- Fills the wide recess in the back of a forklift's cast counterweight and carries the two tail lights.
- Datum: centre of the recess floor, which is flat and upright.
- Recess: about 1,110 mm wide and 212 high at the floor, with rounded ends, opening by 1.5° a side toward the rear. In the middle its mouth is about 200 behind the floor; the counterweight's back curves forward, so at the ends the mouth runs out almost to the floor.
- Two cast posts stand in it at x = ±70. Their seats lie 214 behind the floor and 48 below centre, lean 12° to face slightly upward, and have M6 threads. The screws are M6 x 16 button heads, each on a washer 18 across and 1.6 thick.
- Each tail light is a flat taped loop, 22 wide, 160 g. Its cable enters at x = ±170, near the top of the face.
- Daylight at the docks, 5 to 40 °C, washing, hand pressure.
- Yearly need: 150.

At 150 a year, a shell over a metre wide suits vacuum forming: one male tool, then trimming and drilling. ASA stands daylight without paint. The wall is drawn at 3 mm throughout, but forming won't keep it that even. The shell has about 0.6 m² of surface over an opening of 0.2 m². With a 50 mm margin all round, 0.36 m² of sheet is stretched to 0.76 m², and thins to about half. So start from 6 mm sheet; the face then stays thicker than the sides.

The sides taper by 1.5° so that the shell leaves its tool, and the front edges are rounded by 7 mm to keep the sheet from thinning at a corner. The face leans 12° like the posts, and curves forward at both ends. A raised trapezoid in the middle lifts the sheet onto the post seats and stiffens the broad face. Its flanks rise at 45°, and the flat inside reaches 3.3 mm below the posts. At 35° it would end 2.8 mm short of their lower edges, and the shell would ride on those instead of the seats.

The rim stays 5 mm inside the recess all round. ASA grows by about 550 x 0.000095 x 35 = 1.8 mm at each end over the temperature range, which a gap of 2 mm would just cover. It wouldn't cover the casting as well: a sand-cast recess this wide can come out 3.5 mm narrow, or 1.75 mm at each end, and the screw holes let the shell sit 1 mm to one side. That takes 1.8 + 1.75 + 1 = 4.6 mm, so with 2 mm the shell could jam. Along the top the same three take about 0.5 + 1 + 1 = 2.5 mm, which is also more than 2, so the wider gap runs all round. The rim also stops 3 mm short of the floor, so that the posts alone locate the shell. The cast floor can lie 2 mm out, which 1 mm wouldn't clear. The screw holes are 8 mm for M6, which lets the sheet move. Two more 8 mm holes take the light cables.

The part in FreeCAD (millimetres):

```python
"""Tail insert. x: the truck's right, y: forward, z: up. The origin lies on the ground under the truck's drive axle; the centre of the recess floor is at (0, -1680, 946)."""

import math
import FreeCAD as App
import Part
from FreeCAD import Vector

TAIL_EYE = [(300, 1050, 900), (556, 1008, 30), (546, 925, 50), (380, 842, 300)]
TAIL_FACE = [(598, -262), (500, -72, 170), (340, -2, 260)]
TAIL_FACE_AT = (0, -1872, 950)
TAIL_FACE_LEAN = 12
INSERT_RIM = -1683  # 3 short of the recess floor
INSERT_INSET = 3  # the recess lies 2 outside TAIL_EYE, so the gap is 5 all round
INSERT_T = 3


def tan(degrees):
    return math.tan(math.radians(degrees))


def both(half):
    """An outline from its half at +u."""
    return [*half, *[(-p[0], *p[1:]) for p in reversed(half)]]


def path(corners):
    """A closed wire through the corners, with an arc at each that has a radius."""
    points, stops = [Vector(c[0], c[1], 0) for c in corners], []
    for k, (p, c) in enumerate(zip(points, corners)):
        if len(c) > 2:
            a = (points[k - 1] - p).normalize()
            b = (points[(k + 1) % len(points)] - p).normalize()
            half = a.getAngle(b) / 2
            middle = (a + b).normalize()
            stops.append((p + a * (c[2] / math.tan(half)), p + middle * (c[2] / math.sin(half) - c[2]), p + b * (c[2] / math.tan(half))))
        else:
            stops.append((p,))
    edges = []
    for k, stop in enumerate(stops):
        if len(stop) == 3:
            edges.append(Part.Arc(*stop).toShape())
        ahead = stops[(k + 1) % len(stops)][0]
        if (stop[-1] - ahead).Length > 1e-6:
            edges.append(Part.LineSegment(stop[-1], ahead).toShape())
    return Part.Wire(edges)


def shifted(corners, by):
    """The same corners, moved to the left of their direction."""
    points, out = [Vector(c[0], c[1], 0) for c in corners], []
    for k, (p, c) in enumerate(zip(points, corners)):
        a = (p - points[k - 1]).normalize()
        b = (points[(k + 1) % len(points)] - p).normalize()
        q = p + Vector(0, 0, 1).cross(a + b) * (by / (1 + a.dot(b)))
        out.append((q.x, q.y, c[2] - math.copysign(1, a.cross(b).z) * by) if len(c) > 2 else (q.x, q.y))
    return out


def tapered(corners, height, by):
    """A prism along z whose outline has shifted by the given amount at its far end."""
    far = path(shifted(corners, by)).translated(Vector(0, 0, height))
    return Part.makeLoft([path(corners), far], True, True)


def placed(shape, origin, tilt):
    """The shape, turned about x and moved to the origin given."""
    return shape.transformed(App.Placement(Vector(*origin), App.Rotation(Vector(1, 0, 0), tilt)).toMatrix())


def on_tail(shape):
    """From the leaning tail plane's frame, whose z points to the rear."""
    return placed(shape, TAIL_FACE_AT, 90 - TAIL_FACE_LEAN)


def drafted(half, y, depth, grow, draft):
    """A symmetric outline on the plane y, drawn toward the rear; with a positive draft it widens on the way."""
    return placed(tapered(shifted(both(half), grow), depth, depth * tan(draft)), (0, y, 0), 90)


def tail_face(grow):
    """All that lies ahead of the tail insert's leaning, wrapped face."""
    face = Part.Face(path(shifted(both(TAIL_FACE), -grow)))
    body = face.translated(Vector(0, 0, -170)).extrude(Vector(0, 0, 340))
    return placed(body, TAIL_FACE_AT, 180 - TAIL_FACE_LEAN)


def tail_insert_form(grow):
    """The tail insert as a solid; shrunk by its wall, it is the forming tool."""
    form = tail_face(grow).common(drafted(TAIL_EYE, INSERT_RIM, 250, grow - INSERT_INSET, -1.5))
    # the loop between the walls and the wrapped face; the edges across that face keep their x
    loop = [e for e in form.Edges
            if all(v.Y < INSERT_RIM - 0.01 for v in e.Vertexes) and e.BoundBox.XLength > 0.1]
    form = form.makeFillet(7 + grow, loop)

    # the raised trapezoid
    trapezoid = shifted(both([(252, -92.5), (74, 85)]), -grow * tan(22.5))  # keeps the wall even on the 45 degree flanks
    boss = tapered(trapezoid, 16, 16 * tan(45)).translated(Vector(0, 0, grow - 2))
    boss = boss.makeFillet(8 + grow, [e for e in boss.Edges if e.CenterOfMass.z > grow])
    return form.fuse(on_tail(boss)).removeSplitter()


shell = tail_insert_form(0).cut(tail_insert_form(-INSERT_T))

holes = []
for s in (1, -1):
    # screw holes through the raised trapezoid
    holes.append(Part.makeCylinder(8 / 2, INSERT_T + 2, Vector(s * 70, -55, 14 - INSERT_T - 1)))
    holes.append(Part.makeCylinder(8 / 2, 8, Vector(s * 170, 72, -8)))
for hole in holes:
    shell = shell.cut(on_tail(hole))

result = shell
Part.show(result)
```
